Two parallel rods guide a small slider that takes up slack conduit on a robot's arm. Each robot has two, so we need 600 a year.

A rod spans 710 mm between two upright sheet walls, 3 mm thick. Each wall has a 6.6 mm hole on the rod's axis for an M6 × 16 screw from outside. The slider runs on sleeves that will be bored 1 mm larger than the rod. A long, soft return spring, 22.8 mm inside, lies round the rod and must not buckle sideways.

The slider loads each rod with about 20 N across its axis and travels 480 mm. The spring pushes along it with up to 42 N. Speeds are low and the rods are greased. Wood dust and damp get in, and a rusty rod would jam the slider.

Rust is the main risk, and a coating would wear off under the sleeves. I choose bright stainless bar in grade 303, which also drills and taps easily. It is sawn to 710 mm, and the drawn surface stays as it is.

A diameter of 16 mm leaves the spring 3.4 mm of room all round, close enough to keep it from buckling. With 20 N at mid-span the rod sags by F L³ / 48 E I, about 0.24 mm even if its ends are taken as free to tilt. The sleeves have 1 mm of play, so that does not make them bind.

Both ends have an M6 thread 15 mm deep. The screw reaches 13 mm into it, past the 3 mm wall. The rod's square ends bear on the walls and set their distance, so no shoulders or nuts are needed.

CAD program (CadQuery, mm):

```python
"""Guide rod."""

import cadquery as cq

SHEET = 3
GUIDE_ROD_D = 16
GUIDE_ROD_L = 710

THREAD, PITCH, SCREW_L = 6, 1, 16
FULL = SCREW_L - SHEET + 2 * PITCH
DRILL_D = THREAD - PITCH
DEPTH = FULL + 3 * PITCH

tapped = (
    cq.Workplane("XZ")
    .polyline([
        (0, -0.5),
        (THREAD / 2, -0.5),
        (THREAD / 2, FULL),
        (DRILL_D / 2, FULL),
        (DRILL_D / 2, DEPTH),
        (0, DEPTH + 0.3 * DRILL_D),
    ])
    .close()
    .revolve(360, (0, 0), (0, 1))
)

rod = (
    cq.Workplane("XY")
    .circle(GUIDE_ROD_D / 2)
    .extrude(GUIDE_ROD_L)
    .cut(tapped)
    .cut(tapped.mirror("XY").translate((0, 0, GUIDE_ROD_L)))
)

result = rod
```
